Under a drone's flat, level hub this part holds the top of a leg, a tube 28.575 mm across that leans outward by 14.5° on its way down and must be replaceable with a hex key. Taking the point where the leg's axis meets the hub's underside as datum, the tube ends 8.7 mm down the axis, and four M4 screws come straight down at 15 mm inboard and 14 mm outboard, each 23 mm to either side, and reach 5.7 mm below the hub. A hard landing on rough ground pushes 1,070 N straight up at the skid, 147 mm further out than the datum; 200 are needed a year.

Landing puts 1,070 N x 0.147 m = 157 N m on the joint with the hub. The bracket heels on its outer edge, 122 mm inside the push and 40 mm from the inboard screws, so those two pull with 1,070 x 122 / 40 / 2 = 1,630 N each. A flange 46 x 57 mm gives them that lever.

I mill it from 6061 along the leg's axis and cut only the top face at 14.5°, on an angle plate, with the threads square to it. The flange is therefore a wedge. At its thinner, outboard side the threads are still 6.7 mm long, more than the screws reach.

The tube sits 39 mm deep in a 32.5 mm sleeve. A sawn slit and two M3 screws close the sleeve on it, so a bent leg comes out without glue or heat. Above the bore the hole narrows to 24 mm, and the ledge takes the leg's thrust. Scallops in the flange's two sides take away metal between the screws.

The model, in FreeCAD:

```python
"""Leg bracket. Its origin is the datum; Z runs up the leg's axis and X points outboard, so the hub's underside lies at 14.5 degrees to XY."""

import math
import FreeCAD as App
import Part
from FreeCAD import Vector

CLEAR = {2.2: 2.5, 3: 3.4, 4: 4.5}
COUNTERBORE = 6  # for the head of ISO 4762 M3
LEAD_IN = 0.4
LOWER_Z = 583
TUBE_D = 28.575
SLEEVE_D = 32.5
TUBE_PLAY = 0.15  # the mean diameter of drawn tube is within 0.13 of its size
SLEEVE_BORE = TUBE_D + TUBE_PLAY
LUG_REACH = 23.5
LUG_W = 12
LUG_SCREW = 19.5
LUG_SEAT = (COUNTERBORE, 5)  # spot face: diameter, distance from the slit's middle
SLIT_W = 1.2
SLIT_SAW = (40, 31)  # diameter, distance of its centre from the tube's
BIG_FILLET = 5
CUP_SCREWS = (6, 15)  # from the mouth
LEG_LEAN = 14.5
CAP = (27, 32, 36, 4)  # body, ridge, length, end wall
SKID_Z = CAP[1] / 2
LEG_RUN = (LOWER_Z - SKID_Z) / math.cos(math.radians(LEG_LEAN))
LEG_L = 565
TEE_FLOOR = 12
BRACKET_FLOOR = LEG_RUN - TEE_FLOOR - LEG_L
BRACKET_FLANGE = (1, 46, 57, 10)  # middle, length, width, depth
BRACKET_WAIST = (30, 9)  # y and radius of its scallops
BRACKET_L = 48
BRACKET_HOLE = 24
BRACKET_SCREWS = [(x, y) for x in (-15, 14) for y in (-23, 23)]
FLIP = App.Placement(Vector(), App.Rotation(Vector(1, 0, 0), 180))
BRACKET_CLAMP = App.Placement(Vector(0, 0, -BRACKET_L), App.Rotation())
BRACKET_TOP = App.Placement(Vector(), App.Rotation(Vector(0, 1, 0), LEG_LEAN))


def drill(shape, places, d, depth):
    """Holes that go down from each place."""
    hole = Part.makeCylinder(d / 2, depth, Vector(0, 0, -depth))
    for place in places:
        shape = shape.cut(hole.transformed(place.toMatrix()))
    return shape


def sink(shape, places, d, mouth):
    """A 90 degree countersink or lead-in on a hole of diameter d."""
    height = (mouth - d) / 2 + 0.1
    cone = Part.makeCone(d / 2 - 0.1, mouth / 2, height, Vector(0, 0, -height))
    for place in places:
        shape = shape.cut(cone.transformed(place.toMatrix()))
    return shape


def clamp_section(d=SLEEVE_D, blend=BIG_FILLET):
    r = d / 2
    side = LUG_W / 2
    y = side + blend
    centre = Vector(math.sqrt((r + blend) ** 2 - y**2), y, 0)
    on_sleeve = centre * (r / (r + blend))
    on_lug = Vector(centre.x, side, 0)
    inward = (on_sleeve + on_lug) * 0.5 - centre
    middle = centre + inward * (blend / inward.Length)
    low_sleeve, low_middle, low_lug = [Vector(p.x, -p.y, 0) for p in (on_sleeve, middle, on_lug)]
    lug = Part.makePolygon([low_lug, Vector(LUG_REACH, -side, 0), Vector(LUG_REACH, side, 0), on_lug])
    edges = [
        Part.Arc(on_sleeve, Vector(-r, 0, 0), low_sleeve).toShape(),
        Part.Arc(low_sleeve, low_middle, low_lug).toShape(),
        *lug.Edges,
        Part.Arc(on_lug, middle, on_sleeve).toShape(),
    ]
    return Part.Face(Part.Wire(edges))


def clamp_screws(mouth, distances):
    across = App.Rotation(Vector(1, 0, 0), -90)
    return [mouth * App.Placement(Vector(LUG_SCREW, LUG_SEAT[1], s), across) for s in distances]


def cut_clamp(shape, mouth, depth, distances, slit):
    """The tube's bore with its lead-in, the sawn slit, and the screws across it: clear on one side, M3 on the other."""
    entry = mouth * FLIP
    shape = drill(shape, [entry], SLEEVE_BORE, depth)
    shape = sink(shape, [entry], SLEEVE_BORE, SLEEVE_BORE + 2 * LEAD_IN)
    saw_d, saw_x = SLIT_SAW
    saw = Part.makeCylinder(saw_d / 2, SLIT_W, Vector(saw_x, -SLIT_W / 2, slit), Vector(0, 1, 0))
    run = Part.makeBox(saw_d, SLIT_W, 2 * slit, Vector(saw_x - saw_d / 2, -SLIT_W / 2, -slit))
    shape = shape.cut(saw.fuse(run).removeSplitter().transformed(mouth.toMatrix()))
    seats = clamp_screws(mouth, distances)
    shape = drill(shape, seats, CLEAR[3], LUG_SEAT[1])
    shape = drill(shape, seats, 3, 2 * LUG_W)
    return drill(shape, [s * FLIP for s in seats], LUG_SEAT[0], LUG_W)


middle, length, width, depth = BRACKET_FLANGE
bracket = Part.makeBox(length, width, 2 * depth, Vector(middle - length / 2, -width / 2, -depth))
corners = [e for e in bracket.Edges if e.BoundBox.ZLength > depth]
bracket = bracket.makeFillet(BIG_FILLET, corners)
for y in (-BRACKET_WAIST[0], BRACKET_WAIST[0]):
    bracket = bracket.cut(Part.makeCylinder(BRACKET_WAIST[1], 2 * depth, Vector(0, y, -depth)))
clamp = clamp_section().extrude(Vector(0, 0, BRACKET_L - depth))
bracket = bracket.fuse(clamp.transformed(BRACKET_CLAMP.toMatrix())).removeSplitter()
above = Part.makeBox(4 * length, 4 * width, 4 * depth, Vector(-2 * length, -2 * width, 0))
bracket = bracket.cut(above.transformed(BRACKET_TOP.toMatrix()))
bracket = cut_clamp(bracket, BRACKET_CLAMP, BRACKET_L - BRACKET_FLOOR, CUP_SCREWS, CUP_SCREWS[1])
bracket = drill(bracket, [App.Placement(Vector(0, 0, depth), App.Rotation())], BRACKET_HOLE, 2 * depth)
screws = [BRACKET_TOP * App.Placement(Vector(x, y, 0), App.Rotation()) for x, y in BRACKET_SCREWS]
bracket = drill(bracket, screws, 4, 2 * depth)

result = bracket.removeSplitter()
Part.show(result)
```
